This part closes the open side of a cufflink's hollow bar and keeps its springs in. Datum: the bar's turning axis at mid-width, with x along the bar and z toward the open side.

- The bar's side walls are 0.3 mm thick, 3.8 mm apart over their outer faces, and end at z = 1.7 mm over a length of 16 mm.
- Each wall has a lug from x = -2 to 2 mm that rises to z = 2.2 mm. The lugs must locate the part.
- At each end a flap 2.6 mm wide and 0.3 mm thick rises at x = 7.7 mm. It is folded inward with a 0.3 mm inner radius and lies at z = 2.2 mm from x = 7.5 to 6.1 mm.
- Springs push outward at x = ±6.2 mm, with up to 13.5 N at each end.
- The bar swings between guides 4.0 mm apart.
- Skin contact; 20,000 a year.

A flat blank does the whole job. It fills the 0.5 mm between the wall edges and the folded flaps, and is 16 mm long and 3.8 mm wide, level with the walls.

- **Ends:** a notch 0.5 mm deep and 2.7 mm wide lets each flap through with 0.05 mm a side. Its floor lies at x = 7.5 mm, where the inside of the fold runs out, so the flap can lie flat.
- **Sides:** a recess 4.04 mm long and 0.35 mm deep takes each lug. The two lugs stop the strip from sliding lengthwise or sideways.

The springs push at 6.2 mm, directly under the flaps, which start at 6.1 mm. The strip is therefore clamped there and hardly bent.

Stainless 304 needs no plating against the skin. The strip is blanked in one stroke and tumbled, which also takes the burr off the edges that a cuff rubs on.

The part in OpenSCAD (millimetres):

```openscad
// Toggle strip. Here z = 0 is its inner face, which lies 1.7 mm over the bar's turning axis.

$fn = 96;

PLAY = 0.04;
SHELL_T = 0.3;
SHELL_R = 0.3;
TOGGLE_W = 3.8;
TOGGLE_PLAY = 0.1;
// a lug on each wall keys the strip, which then props the shell's ends
STRIP_T = 0.5;
STRIP_L = 16;
STRIP_NOTCH = 0.5;
LUG_L = 4;
FLAP_W = TOGGLE_W - 2 * (SHELL_T + SHELL_R);

module rounded_rect(size, r) {
    offset(r = r)
        offset(delta = -r)
            square(size, center = true);
}

module notches() {
    for (x = [-STRIP_L / 2, STRIP_L / 2])
        translate([x, 0])
            rounded_rect([2 * STRIP_NOTCH, FLAP_W + TOGGLE_PLAY], SHELL_T / 2);
}

module lugs() {
    for (y = [-TOGGLE_W / 2, TOGGLE_W / 2])
        translate([0, y])
            square([LUG_L + PLAY, 2 * SHELL_T + TOGGLE_PLAY], center = true);
}

module strip() {
    linear_extrude(height = STRIP_T)
        difference() {
            rounded_rect([STRIP_L, TOGGLE_W], SHELL_T / 2);
            notches();
            lugs();
        }
}

strip();
```
